This lever turns a trigger's swing into the straight stroke of a tagging gun's ejector. Datum: the roller's axis at rest; x rearward, z up, in mm.

- Trigger: pivots at (-20, 59) and swings 21 degrees, carrying the roller (7 diameter, 10 long) rearward. Its walls are 10.4 apart at the roller.
- Ejector slide: its 3 mm pin starts at (48.5, 79.5) and must go 44 straight forward. The slide's cheeks are 4.0 apart.
- Idler link: 18.2 between centres, fixed pivot at (32, 36). Its 3.4 thick tongue meets the lever at (14.5, 41) on a 3 mm pin.
- Feed post: 3.4 diameter, at (6.3, 72.3). The lever's front edge pushes it 6 forward at the end of the squeeze.

If a fastener jams, the roller presses with 130 N and the slide's pin with 110 N. Greased, indoors. Quantity: 200,000 a year.

Three pivots, one of them sliding, call for a cranked lever with a slot in its foot. I mould it in acetal, which is stiff and runs well on greased steel.

- **Slot:** 7.2 mm wide for the 7 mm roller, leaning 6 degrees rearward at the top. The roller runs 26.5 mm up it, and the slot leaves about 1 mm spare at each end.
- **Foot:** 7.4 mm wide, to pass between the trigger's walls. It is a fork open to the rear, about 3.8 mm wide inside at the link's tongue, and a web along the front joins its cheeks. A slide in the mould forms this room and keeps the walls thin.
- **Arm:** 3.6 mm thick, to enter the ejector slide. It tapers from about 12 mm at the root to a 6 mm eye. In a jam, 107 N across it at 38 mm gives about 50 MPa at the root, below acetal's yield of roughly 65 MPa.
- **Holes:** 2.97 mm at the link, where the pin is pressed in; 3.15 mm at the tip, where it turns.

The part in OpenSCAD (millimetres):

```openscad
// Drive lever. The brief's datum, the roller's axis at rest, is at x = 43.5, z = 36 here.

$fn = 96;

PLAY = 0.2;
FIT = 0.15;
DRAFT = 0.6;
AXIS = 115.5;
// pins, their running holes, and how much tighter their seats are
PIN_D = 3;
PIN_RUN = 3 + FIT;
PRESS = 0.03;
TRIGGER_PIN = [43.5, 36];
KNEE = [58, 77];
TIP = [92, AXIS];
// half widths of the lever's arm and fork; radius of the eyes
ARM = 1.8;
FORK = 3.7;
EYE = 3;
ROLLER_D = 7;
SLOT_L = 27;
SLOT_LEAN = 6;
ARM_ROOT = [[52, 86], [69.5, 84.5]]; // front and rear of the arm's root, sized for a jam with 110 N at the slide's pin

ARC_STEPS = 24; // facets in each of the fork's rounded corners
eps = 0.01;

// A place in x and z, from how far it lies behind the lever's slot and up it.
function by_slot(x, y) = TRIGGER_PIN + [
    x * cos(SLOT_LEAN) + y * sin(SLOT_LEAN),
    -x * sin(SLOT_LEAN) + y * cos(SLOT_LEAN)
];

front = ARM_ROOT[0];
rear = ARM_ROOT[1];
top = by_slot(-6.4, SLOT_L + 3);
toe = by_slot(-6.4, -7);
heel = by_slot(8, -7);
crook = by_slot(8.5, SLOT_L - 5);

// The fork's corners, counterclockwise, with their radii; negative for an inner corner.
fork_corners = [
    [top, 8],
    [toe, 6],
    [heel, 7.5],
    [crook, -25],
    [rear, 0],
    [[rear.x + 0.5, front.y], 0],
    [front, 0]
];

arm_front = [front.x + 0.3, front.y - 0.5];
arm_rear = [rear.x - 0.3, rear.y + 0.3];

// Points of the corner p between its neighbours a and b, with the outline moved in by inset.
function corner(a, p, b, r, inset) =
    let (
        u = (p - a) / norm(p - a),
        v = (b - p) / norm(b - p),
        start = atan2(u.y, u.x) + 90,
        turn = atan2(cross(u, v), u * v),
        miter = [-u.y - v.y, u.x + v.x] / (1 + u * v)
    )
    r == 0
        ? [p + inset * miter]
        : [for (i = [0 : ARC_STEPS])
            let (t = start + turn * i / ARC_STEPS)
            p + r * miter - (r - inset) * [cos(t), sin(t)]];

function fork_outline(inset) =
    let (n = len(fork_corners))
    [for (i = [0 : n - 1])
        each corner(
            fork_corners[(i + n - 1) % n][0],
            fork_corners[i][0],
            fork_corners[(i + 1) % n][0],
            fork_corners[i][1],
            inset
        )];

// Stands a profile drawn in x and z upright, centred on y = 0.
module upright(half_width) {
    rotate([90, 0, 0])
        linear_extrude(2 * half_width, center = true)
            children();
}

// Widest at y = 0, with draft towards both sides.
module fork() {
    middle = fork_outline(0);
    side = fork_outline(FORK * tan(DRAFT));
    n = len(middle);
    rotate([90, 0, 0])
        polyhedron(
            points = [
                for (p = side) [p.x, p.y, -FORK],
                for (p = middle) [p.x, p.y, 0],
                for (p = side) [p.x, p.y, FORK]
            ],
            faces = [
                [for (i = [0 : n - 1]) i],
                for (k = [0, n], i = [0 : n - 1])
                    let (j = (i + 1) % n)
                    [k + i, k + n + i, k + n + j, k + j],
                [for (i = [n - 1 : -1 : 0]) 2 * n + i]
            ],
            convexity = 4
        );
}

module arm() {
    upright(ARM)
        hull() {
            polygon([arm_front, arm_rear, TIP]);
            translate(TIP) circle(EYE);
        }
}

module holes() {
    upright(FORK + eps) {
        hull()
            for (y = [-1, SLOT_L + 0.5])
                translate(by_slot(0, y)) circle(d = ROLLER_D + PLAY);
        translate(KNEE) circle(d = PIN_D - PRESS);
        translate(TIP) circle(d = PIN_RUN);
    }
}

// The room between the lever's cheeks.
module lever_core() {
    web = -ROLLER_D / 2 - 0.7;
    intersection() {
        upright(FORK)
            polygon([
                by_slot(web, SLOT_L + 2.5),
                by_slot(web, -12),
                [80, 24],
                [80, ARM_ROOT[1].y - 1.5],
                [ARM_ROOT[0].x + 1.5, ARM_ROOT[1].y - 2]
            ]);
        linear_extrude(100)
            polygon([[35, -1.7], [81, -2.15], [81, 2.15], [35, 1.7]]);
    }
}

difference() {
    union() {
        fork();
        arm();
    }
    holes();
    lever_core();
}
```
